A 500 W generator working at 0.5 to 1.7 MHz needs a cover that contains its field and steers cooling air. The datum is the centre of four M3 nuts in a steel tray, at x = ±81 mm and y = ±60 mm; z is up from the tray.

- The generator board lies between x = −70 and 42 mm. It runs out past the front and ends at y = 72 mm. Parts on it reach z = 44 mm.
- A heat sink stands at x = 42.5 to 70.5 mm, y = −38 to 72 mm, 53 mm high, with fins along y.
- Air comes from slots in front. A fan at y = 82 mm, 80 mm square and centred at x = 3 mm and z = 62 mm, draws it to the rear.
- Free tray width runs from x = −90 to 89 mm.
- The cover goes on from above, before the board is wired at its front end.
- 300 a year, in warm dry air.

The cover has to be closed above and at the sides but open along the air stream. A hat section does both. It is one laser-cut blank with four bends, in 1 mm 5052 aluminium, which bends well and conducts well. At 0.5 MHz the current stays in a skin of about 0.16 mm, so 1 mm is roughly six skins thick.

The hat is 150 mm wide, 156 mm long and 58 mm high. Inside, it clears the board by 4 mm at the left, the heat sink by 3.5 mm at the right and the sink's top by 4 mm. Air can still bypass the fins: about 116 mm of the cover's width is open over the board, and the fan's upper 44 mm stand above the cover and draw from outside it. The cover alone thus does not force the air through the fins, and the sink's temperature at 500 W must be measured before the cover is released. The rear end stops 4 mm short of the fan. The open front lets the board and its wiring run out.

Two feet, 11 mm wide, bring the overall width to 172 mm. Each has two 3.4 mm holes for M3 screws, which also connect the cover to the steel tray.

CAD program (build123d, mm):

```python
"""Shield."""

from build123d import *

M3 = 3.4
SHIELD_W = 150
SHIELD_L = 156
SHIELD_H = 58
SHIELD_T = 1
SHIELD_FOOT = 11
SHIELD_HOLES = [(u, v) for u in (-81, 81) for v in (-60, 60)]


def folded(points, t):
    """The section of a sheet bent at a radius of one thickness, by its middle line."""
    with BuildLine():
        FilletPolyline(*points, radius=1.5 * t)
        path = wire()
    trace(path, t)


with BuildPart() as shield:
    with BuildSketch(Plane.XZ):
        mid, toe, low, top = (SHIELD_W - SHIELD_T) / 2, SHIELD_W / 2 + SHIELD_FOOT, SHIELD_T / 2, SHIELD_H - SHIELD_T / 2
        folded([(-toe, low), (-mid, low), (-mid, top), (mid, top), (mid, low), (toe, low)], SHIELD_T)
    extrude(amount=SHIELD_L / 2, both=True)
    with Locations(*SHIELD_HOLES):
        Hole(M3 / 2)

result = shield.part
```
